This is one of two folding blades on a drone's lifting rotor, which turns anticlockwise seen from above. It swings on a 10 mm upright shoulder screw, 43 mm from the shaft, in a bush of 12 mm outside diameter and 15 mm length. The hub's plates are 21.7 mm apart, of which washers take 4.7 mm. A hub block, 42 mm along the blades and 38 mm wide, is centred on the shaft; the blade must still swing 91° either way. Each blade lifts 129 N in a hover at 1,890 rpm and 216 N at 2,450 rpm. The next rotor's shaft is 1,466 mm away, so keep within 700 mm of your own. Hover power matters most, then the price of a replacement. Stones, sun and farm chemicals are normal. Volume is 8,000 a year.

Low hover power wants a large disc, so the blade reaches 602 mm from its pivot and the rotor measures 1,290 mm. The chord is greatest, 101 mm (93 mm seen from above), at 130 mm from the pivot. The pitch falls from 23° there to 9.5° at the tip.

Owners break blades, so I mould it in glass-filled nylon instead of laying up carbon. At about 235 g, centred 280 mm from the shaft, it pulls 0.235 × 0.28 × 257² = 4.3 kN at full speed. The root is 32 mm wide and 17 mm thick round a 12 mm eye. With its flutes taken off, about 275 mm² remain beside the pin, or 16 MPa on average.

A solid root would freeze with voids, so four flutes, 2.4 mm wide, open it from below and leave a 4 mm skin. The shank rises 5 mm from the root, so at full speed the pull takes 21 N m off the lift's bending. Bending and twist still need a spin test.

The model, in FreeCAD:

```python
"""Blade. The origin is on the pivot's axis, halfway up the root; x runs to the tip, y to the leading edge, and z up."""

import math
import FreeCAD as App
import Part
from FreeCAD import Vector

DRAFT = 1
ROOT_R, ROOT_T, ROOT_L, BLADE_BUSH, GATE_FLAT = 16, 17, 24, 12, 15.7
BLADE_ROWS = [(14, -14, 14, 0, 15.5), (32, -17, 16, 4, 16), (56, -27, 26, 15, 10.5), (90, -46, 36, 22, 7.2), (130, -54, 39, 23, 6.4), (190, -51, 39, 21, 6.3),
              (260, -45, 37, 18, 6.1), (350, -38, 33, 15, 5.7), (440, -31, 28, 12.5, 4.8), (530, -24, 22, 11, 3.7), (575, -20, 17, 10, 3), (602, -18, 8, 9.5, 2.4)]
BLADE_RISE, BLADE_RISE_X = 5, 130  # the shank rises from the root, so that the blade's own pull takes the lift's moment off it
BLADE_SKIN, FLUTE_W, FLUTE_PITCH, FLUTE_START = 4, 2.4, 7.4, 9  # narrow flutes under root and shank let them freeze without voids
FLUTE_RUN = [(32, 0), (56, 8), (80, 12), (116, 13)]  # along the blade, and aside toward the leading edge
FLUTE_BEND, FLUTE_DRAFT = 20, 0.6
FLUTE_LOW, FLUTE_HIGH = -ROOT_T / 2 - 2, 20

CHORD_STEPS = (0, 0.015, 0.06, 0.15, 0.3, 0.5, 0.7, 0.87, 1)


def blade_camber(x, chord):
    return 0.04 * chord * min(1, max(0.01, (x - BLADE_ROWS[0][0]) / 76))


def blade_skin(row, side, lower=0.0):
    """The upper (1) or lower (-1) curve of a section, from the leading edge back. It is thickest at 27% of the chord; both edges keep a land of 1 mm."""
    x, trail, lead, pitch, thick = row
    chord = lead - trail
    camber, rise = blade_camber(x, chord), BLADE_RISE * min(1, max(0, (x - ROOT_L) / (BLADE_RISE_X - ROOT_L))) - lower
    height = lambda t: rise + (lead - t * chord) * math.tan(math.radians(pitch)) + 4 * camber * t * (1 - t) + side * (0.5 + (thick / 2 - 0.5) * 2.94 * math.sqrt(t) * (1 - t) ** 1.35)
    curve = Part.BSplineCurve()
    curve.interpolate(Points=[Vector(x, lead - t * chord, height(t)) for t in CHORD_STEPS], Parameters=[math.sqrt(t) for t in CHORD_STEPS])
    return curve


def blade_section(top, under):
    return Part.Wire([top.toShape(), Part.makeLine(top.EndPoint, under.EndPoint), under.toShape(), Part.makeLine(under.StartPoint, top.StartPoint)])


def blade_loft(sections):
    return Part.makeLoft(sections, True, False, False, 8)


def root_outline(z):
    """The root's outline at height z; it narrows by the draft away from the middle."""
    inset = abs(z) * math.tan(math.radians(DRAFT))
    r, flat = ROOT_R - inset, GATE_FLAT - inset
    corner = inset * math.tan(math.radians(22.5))
    half = math.sqrt(r ** 2 - flat ** 2)
    middle = (math.pi / 2 + math.atan2(half, -flat)) / 2
    x, y = r * math.cos(middle), r * math.sin(middle)
    line = [(0, r), (ROOT_L - 4 - corner, r), (ROOT_L - inset, ROOT_R - 4 - corner)]
    line += [(u, -v) for u, v in reversed(line)]
    points = [Vector(u, v, z) for u, v in line]
    edges = [Part.Arc(Vector(-flat, half, z), Vector(x, y, z), points[0]).toShape()]
    edges += [Part.makeLine(a, b) for a, b in zip(points, points[1:])]
    edges.append(Part.Arc(points[-1], Vector(x, -y, z), Vector(-flat, -half, z)).toShape())
    edges.append(Part.makeLine(Vector(-flat, -half, z), Vector(-flat, half, z)))
    return Part.Wire(edges)


def flute_section(at, along, left=1):
    """The flute's drafted section across its run; with left=0, only the half to the right of the run."""
    side = Vector(-along.y, along.x, 0)
    wide = FLUTE_W / 2
    narrow = wide - (FLUTE_HIGH - FLUTE_LOW) * math.tan(math.radians(FLUTE_DRAFT))
    low, high = at + Vector(0, 0, FLUTE_LOW), at + Vector(0, 0, FLUTE_HIGH)
    points = [low - side * wide, low + side * (wide * left), high + side * (narrow * left), high - side * narrow]
    return Part.Face(Part.makePolygon(points + points[:1]))


def flute_end(at, outward):
    return flute_section(at, outward, 0).revolve(at, Vector(0, 0, 1), 180)


def blade_flute(lane):
    """A flute follows the pull, and has round ends. The two outer ones go on round the eye, up to a rib behind the pin."""
    y = lane * FLUTE_PITCH
    points = [Vector(0 if abs(lane) > 1 else FLUTE_START, y, 0)] + [Vector(x, y + aside, 0) for x, aside in FLUTE_RUN]
    at, along = points[0], Vector(1, 0, 0)
    if abs(lane) > 1:
        axis = Vector(0, 0, math.copysign(1, y))
        turned = App.Rotation(axis, 76)
        pieces = [flute_section(at, along).revolve(Vector(0, 0, 0), axis, 76),
                  flute_end(turned.multVec(at), turned.multVec(along) * -1)]
    else:
        pieces = [flute_end(at, along * -1)]
    for before, corner, after in zip(points, points[1:], points[2:]):
        along, onward = (corner - before).normalize(), (after - corner).normalize()
        turn = math.atan2(along.cross(onward).z, along.dot(onward))
        trim = FLUTE_BEND * math.tan(abs(turn) / 2)
        bend = corner - along * trim
        axis = Vector(0, 0, math.copysign(1, turn))
        pieces.append(flute_section(at, along).extrude(bend - at))
        pieces.append(flute_section(bend, along).revolve(bend + axis.cross(along) * FLUTE_BEND, axis, math.degrees(abs(turn))))
        at, along = corner + onward * trim, onward
    pieces.append(flute_section(at, along).extrude(points[-1] - at))
    pieces.append(flute_end(points[-1], along))
    return pieces[0].multiFuse(pieces[1:]).removeSplitter()


def make_blade():
    """For the rotors that turn anticlockwise. Root and shank carry 4.3 kN of pull at full speed."""
    under_skin = blade_loft([blade_section(blade_skin(row, 1, BLADE_SKIN), blade_skin(row, -1, 30)) for row in BLADE_ROWS])
    under_skin = under_skin.fuse(Part.makeBox(ROOT_L - 2 + ROOT_R, 2 * ROOT_R, ROOT_T + ROOT_T / 2 - BLADE_SKIN, Vector(-ROOT_R, -ROOT_R, -ROOT_T)))
    flutes = [blade_flute(lane).common(under_skin) for lane in (-1.5, -0.5, 0.5, 1.5)]
    blade = blade_loft([blade_section(blade_skin(row, 1), blade_skin(row, -1)) for row in BLADE_ROWS])
    root = [Part.makeLoft([root_outline(0), root_outline(way * ROOT_T / 2)], True, True) for way in (1, -1)]
    blade = blade.multiFuse(root).removeSplitter()
    for flute in flutes:
        blade = blade.cut(flute)
    return blade.cut(Part.makeCylinder(BLADE_BUSH / 2, ROOT_T + 4, Vector(0, 0, -ROOT_T / 2 - 2)))


result = make_blade()
Part.show(result)
```
